This is the last wheel of a walking toy's reducer and one half of its overload clutch. Heights run from the acetal clutch disc's face, on the axis of a 4 mm steel camshaft on which the wheel turns freely.

- An acetal pinion (10 teeth, module 0.6, 20 degrees, shift +0.3) drives it 4:1 at 15.05 mm centres. It spans −0.5 to 3.7 mm.
- From 3.7 mm up, another gear reaches to 4.7 mm from the axis.
- Six dogs stand 0.6 mm up from the disc at 6.3 mm radius. They are 2.8 mm radially by 2.6 mm at the base, with 45-degree flanks.
- A coil spring, 6 mm outside, presses the wheel onto the dogs with 7.5 N, and with 8.6 N as it rides over them.

The clutch should slip at about 120 mN m. The gearbox is greased. We need 30,000 a year.

The pinion and the ratio set 40 teeth. A shift of −0.3 cancels the pinion's, so the 15.05 mm centres leave 0.05 mm of play.

The thickness comes from the clutch. The wheel climbs 0.6 mm over the dogs and must stay under the gear at 3.7 mm, so 3.0 mm leaves 0.1 mm.

At slip the teeth carry 120/12 = 10 N. With a form factor of 0.4 that is 10/(3 × 0.6 × 0.4) = 14 MPa, light for nylon. PA6 also runs better against the acetal pinion and disc than acetal on acetal.

The clutch needs a stronger spring than the brief's. With a greased friction of 0.1, each newton on the wheel holds 6.3 × tan(45° + 5.7°) = 7.7 mN m, so that spring's 8.6 N and some 1.4 N of friction at teeth and bore give 77 mN m, not 120. The spring's designer is therefore asked for one that presses with 13.5 N as the wheel rides over the dogs: with 2.1 N of friction that gives 15.6 × 7.7 = 120 mN m. Steel wire of 0.6 mm with three working turns, still 6 mm outside, gives 81,500 × 0.6⁴/(8 × 5.4³ × 3) = 2.8 N/mm. The spring has 5.0 mm of length left as the wheel rides over, so it must be 5.0 + 13.5/2.8 = 9.8 mm long when free, and presses with 13.5 − 0.6 × 2.8 = 11.8 N when the dogs are home. The wheel takes it without a change of shape. Much hangs on the grease: at a friction of 0.2, once it has left the flanks, each newton holds 6.3 × 1.5 = 9.45 mN m. The brief's spring would then slip at (8.6 + 4.3) × 9.45 = 122 mN m, and the stronger one only at (13.5 + 6.8) × 9.45 = 192 mN m. So the slip torque must be measured on greased wheels and discs, new and after many slips, before the stronger spring is ordered.

The six pockets follow the dogs with 0.02 mm to spare, so there is little backlash when the drive takes up. The bore is 4.15 mm for free turning, with a lead-in on the disc's side. The wheel is injection moulded through a ring gate round the bore, which fills the teeth evenly and keeps them round.

The part in CadQuery (millimetres):

```python
"""Output gear. The clutch disc's face, from which heights are counted, lies at Z = -3.2; Z points up from it."""

from math import acos, cos, degrees, pi, radians, sin, tan
import cadquery as cq

LEAD_IN = 0.3
PIN_RUN = 0.15
TEETH = 40
MODULE = 0.6
SHIFT = 0.3
OUTPUT_Z = (-3.2, -0.2)
DOG_R = 6.3
DOG_H = 0.6
DOGS = 6
DOG_GROW = 0.02
SHAFT_D = 4


def gear(teeth, module, shift, z0, z1):
    """Involute teeth of 20 degrees, the first on +X."""
    pitch = module * teeth / 2
    base, root, tip = pitch * cos(radians(20)), pitch + module * (shift - 1.25), pitch + module * (shift + (1 - shift / 6))

    def involute(a):
        return tan(a) - a

    def half(r):
        return degrees((pi / 2 + 2 * shift * tan(radians(20))) / teeth + involute(radians(20)) - involute(acos(min(base / r, 1))))

    def at(r, k, hand):
        a = radians(360 * k / teeth + hand * half(r))
        return r * cos(a), r * sin(a)

    foot = max(base, root)
    middle = (foot + tip) / 2
    wheel = cq.Workplane("XY", origin=(0, 0, z0)).moveTo(*at(root, 0, -1))
    for k in range(teeth):
        if k:
            wheel = wheel.lineTo(*at(root, k, -1))
        if foot > root:
            wheel = wheel.lineTo(*at(foot, k, -1))
        wheel = (
            wheel.threePointArc(at(middle, k, -1), at(tip, k, -1))
            .lineTo(*at(tip, k, 1))
            .threePointArc(at(middle, k, 1), at(foot, k, 1))
        )
        if foot > root:
            wheel = wheel.lineTo(*at(root, k, 1))
    return wheel.close().extrude(z1 - z0)


def clutch_dogs(grow):
    return (
        cq.Workplane("XY", origin=(0, 0, OUTPUT_Z[0]))
        .polarArray(DOG_R, 0, 360, DOGS)
        .rect(2 * (1.4 + grow), 2 * (1.3 + grow))
        .extrude(DOG_H + grow, taper=45)
    )


def bore(d, mouth, end, lead=LEAD_IN):
    """A hole, d across, with a lead-in at the mouth."""
    return (
        cq.Workplane("XZ")
        .polyline([(0, mouth), (d / 2 + lead, mouth), (d / 2, mouth + lead), (d / 2, end), (0, end)])
        .close()
        .revolve(360, (0, 0, 0), (0, 1, 0))
    )


def make_output_gear():
    return (
        gear(TEETH, MODULE, -SHIFT, *OUTPUT_Z)
        .cut(clutch_dogs(DOG_GROW))
        .cut(bore(SHAFT_D + PIN_RUN, *OUTPUT_Z))
    )


result = make_output_gear()
```
